In each pole of a 10 kV load-break switch, two of these swing as a pair and bridge two fixed tongues. Datum: the pivot; distances run along the part.

- Both tongues are 5 mm thick and lie between the pair. One takes the M10 pivot bolt at 0; the other reaches from 285 to 340 mm.
- A drive link's 8 mm pin at 150 mm swings the pair by 42°.
- Two M6 spring-loaded bolts at 200 and 260 mm press the pair together. A quick-break blade turns on the inner one.
- The quick-break blade's spring hangs on a pin with a 4.8 mm spigot at 105 mm, on one side of the pair.
- Current: 23 A; in a fault 12.5 kA for 1 s, with a peak of 31 kA.
- The peak pushes phases 230 mm apart sideways with 0.74 kN/m.
- Quantity: 900 a year.

Two flat copper bars that grip a tongue from both sides share the current and need only springs for pressure. Each is standard flat, 25.4 x 4.76 mm, cut to 330 mm, milled round at the ends, drilled and silver-plated, because copper's own oxide would spoil the contact.

The narrowest place between the tongues is at the link's 8.2 mm hole. There the pair leaves 2 x 17.2 x 4.76 = 164 mm². A fault of 12.5 kA is 76 A/mm², which warms copper by about 30 K in a second. The sideways push bends the pair with 740 x 0.3² / 8 = 8.3 N m, or about 64 MPa in each blade.

The blade runs 15 mm past the 300 mm point and so laps the far tongue by 30 mm.

All holes lie on the centre line, so a blade has no left or right. Both of a pair have the 5 mm hole for the spring's pin, though only one uses it; that saves a second part.

The model, in CadQuery:

```python
"""Switch blade."""

import cadquery as cq

INCH = 25.4
FLAT_5 = 4.76
CLEAR = {5: 5.5, 6: 6.6, 8: 9, 10: 11, 12: 13.5, 16: 17.5, 20: 21}
BLADE_END = 15
BLADE_PIVOT = 10.2
BLADE_L, BLADE_W, BLADE_LINK, BLADE_BOLTS = 300, INCH, 150, (200, 260)
FLICK_ANCHOR = (105, 0)
FLICK_HOLE = 5
LINK_HOLE = 8.2


def holes(body, d, points):
    """Holes through the body at points of the XY plane."""
    tool = cq.Workplane("XY").pushPoints(points).circle(d / 2).extrude(FLAT_5, both=True)
    return body.cut(tool)


def grid(xs, ys):
    return [(x, y) for x in xs for y in ys]


def flat_bar(start, end, width, thickness):
    """A bar with round ends that lies along x about z = 0."""
    return (
        cq.Workplane("XY")
        .center((start + end) / 2, 0)
        .slot2D(end - start, width)
        .extrude(thickness / 2, both=True)
    )


blade = flat_bar(-BLADE_END, BLADE_L + BLADE_END, BLADE_W, FLAT_5)
blade = holes(blade, BLADE_PIVOT, [(0, 0)])
blade = holes(blade, LINK_HOLE, [(BLADE_LINK, 0)])
blade = holes(blade, FLICK_HOLE, [FLICK_ANCHOR])
blade = holes(blade, CLEAR[6], grid(BLADE_BOLTS, [0]))

result = blade
```
